Each valve of a diesel engine slides in a replaceable guide in the iron cylinder head, and at 24 an engine we need 1,200 a year. With the head's fire face as zero, the 16 mm bore for the guide runs from the port's roof at 88 mm to the spring seat at 135 mm; the stem is 9.94 mm thick, the spring around it is 29 mm inside, and the spring retainer's underside comes down from 178 to 167 mm as the valve opens. The same guide serves intake and exhaust, where it meets hot gas and gets little oil.

Little oil and a hot stem point to cast iron, whose graphite lubricates the bore. The guide is turned from continuous-cast bar, drilled and reamed to 9.8 mm, then ground outside. Pressing it in closes the bore by about 0.02 mm, a third of the play that the stem needs, so the bore is reamed to its final 10 mm only in the head. That leaves 0.06 mm of play on the stem.

The outside is 16.04 mm, so it presses into the head with 0.04 mm of interference and needs no collar or clip. Both ends have a 1 mm lead, so either end can go in first.

A length of 70 mm is seven stem diameters, which keeps the valve from tilting on its seat. Pressed in from 87 to 157 mm, the guide is gripped over 46 of the bore's 47 mm and enters the port by only 1 mm, so it barely disturbs the gas. Above the spring seat it stands 22 mm, and the retainer still clears it by 10 mm with the valve fully open.

The part in build123d (millimetres):

```python
"""Valve guide, with its bore as finished in the head; z = 0 is its lower end, 87 mm above the head's fire face."""

import math
from build123d import *

PRESS = 0.04
STEM_D = 10
GUIDE_D = 16
GUIDE_L = 70
PX = (1, 0, 0)
PY = (0, 1, 0)
PZ = (0, 0, 1)
ACROSS = {"X": (Plane.YZ, Vector(PX)), "Y": (Plane.XZ, Vector(PY)), "Z": (Plane.XY, Vector(PZ))}


def rounded_edges(points, radii, closed):
    """Lines through the points, with an arc at each corner that has a radius."""
    corners = []
    for k, (p, r) in enumerate(zip(points, radii)):
        if not r:
            corners.append((p, None, p))
            continue
        a, b = (points[k - 1] - p).normalized(), (points[(k + 1) % len(points)] - p).normalized()
        half = math.acos(a.dot(b)) / 2
        corners.append((p + a * (r / math.tan(half)), p + (a + b).normalized() * (r / math.sin(half) - r), p + b * (r / math.tan(half))))
    edges = []
    for k, (start, middle, end) in enumerate(corners):
        if middle is not None:
            edges.append(Edge.make_three_point_arc(start, middle, end))
        after = corners[(k + 1) % len(corners)][0]
        if (closed or k + 1 < len(corners)) and (after - end).length > 1e-6:
            edges.append(Edge.make_line(end, after))
    return edges


def outline(*corners):
    """A closed outline through (u, v) or (u, v, corner radius)."""
    return Face(Wire(rounded_edges([Vector(*c[:2]) for c in corners], [c[2] if len(c) > 2 else 0 for c in corners], True)))


def turned(axis, *profile, at=(0, 0), mode=Mode.ADD):
    """Revolves a profile of (place along the axis, radius[, corner radius]) about a line through at."""
    plane, way = ACROSS[axis]
    origin = plane.from_local_coords(at)
    section = outline(*profile).moved(Plane(origin, x_dir=way, z_dir=way.cross(plane.x_dir)).location)
    revolve(section, Axis(origin, way), mode=mode)


def shaft(axis, start, *steps, lead=1, bore=0):
    """A shaft of (diameter, end) steps, with a lead-in on both ends and on each shoulder."""
    radii, places = [bore / 2, *(d / 2 for d, _ in steps), bore / 2], [start, *(end for _, end in steps)]
    profile = []
    for place, before, after in zip(places, radii, radii[1:]):
        edge = min(lead, abs(after - before) / 2)
        profile += [(place, before), (place, after - edge), (place + 2 * edge, after)] if after > before else [(place - 2 * edge, before), (place, before - edge), (place, after)]
    turned(axis, *profile)


with BuildPart() as part:
    shaft("Z", 0, (GUIDE_D + PRESS, GUIDE_L), bore=STEM_D)

result = part.part
```
